- Where it sits: inside a wheeled robot's base, between a frame rail and the thin side skirt, which would otherwise flap in the middle of its length.
- Datum: the skirt's inner face is y = 0, the rail's top face is z = 0; y is negative toward the rail.
- Rail: steel tube with a flat top from y = -135.5 to -110.5.
- Skirt: 2 mm aluminium with a 5.5 mm hole at z = -28.5 for an M5 screw from outside.
- The skirt is lowered over the frame as part of a closed hood. Nobody can reach behind it afterwards.
- The hood's deck lies at z = 25.
- Load: a passing foot, taken as 50 N inward at the screw.
- Floor-level dust and some mopping water.
- 40 a year.

Because nobody can get a spanner behind the skirt, the thread has to be part of the stay. An M5 nut is pressed into a 6.4 mm hole in its upright leg before the stay is fitted.

The rest is a strip 22 mm wide with one bend, laser-cut from 2 mm S235 so that it can be welded to the steel rail. The flat leg lies on the rail and laps it by 19.5 mm, enough for a fillet on each side. It rises only 2 mm above the rail, well under the deck. The other leg hangs down against the skirt and ends 11 mm below the screw.

A 50 N push at the screw bends the strip near the fold with about 1.5 N m. Over a section modulus of 14.7 mm³ that is about 100 MPa, under half of the steel's yield.

The part in CadQuery (millimetres):

```python
"""Skirt stay. It lies on a rail and holds the skirt, whose inner face is y = 0. Here z = 0 is the stay's upper face, 2 above the rail's top."""

import cadquery as cq

DECK_Z = 183.5
HALF_W = 300
STAY_Z = 130
STAY_W = 22
STAY_T = 2
TUBE = 25
RAIL_Y = 175
RAIL_Z = DECK_Z - 2 * TUBE  # the rails' underside
CLINCH = {3: (4.2, 6.3, 1.5), 4: (5.4, 7.9, 2), 5: (6.4, 8.7, 2)}  # hole, body, height


def bend_radius(t):
    return max(t, 1)


top = RAIL_Z + TUBE + STAY_T
foot = STAY_Z - top - STAY_W / 2
end = RAIL_Y - HALF_W - 5
run = bend_radius(STAY_T) + STAY_T  # from the corner to the bend's ends

stay = (
    cq.Workplane("YZ")
    .moveTo(0, foot)
    .lineTo(0, -run)
    .tangentArcPoint((-run, 0), relative=False)
    .lineTo(end, 0)
    .lineTo(end, -STAY_T)
    .lineTo(-run, -STAY_T)
    .tangentArcPoint((-STAY_T, -run), relative=False)
    .lineTo(-STAY_T, foot)
    .close()
    .extrude(STAY_W / 2, both=True)
)
hole = cq.Workplane("XZ").center(0, STAY_Z - top).circle(CLINCH[5][0] / 2).extrude(3, both=True)

result = stay.cut(hole)
```
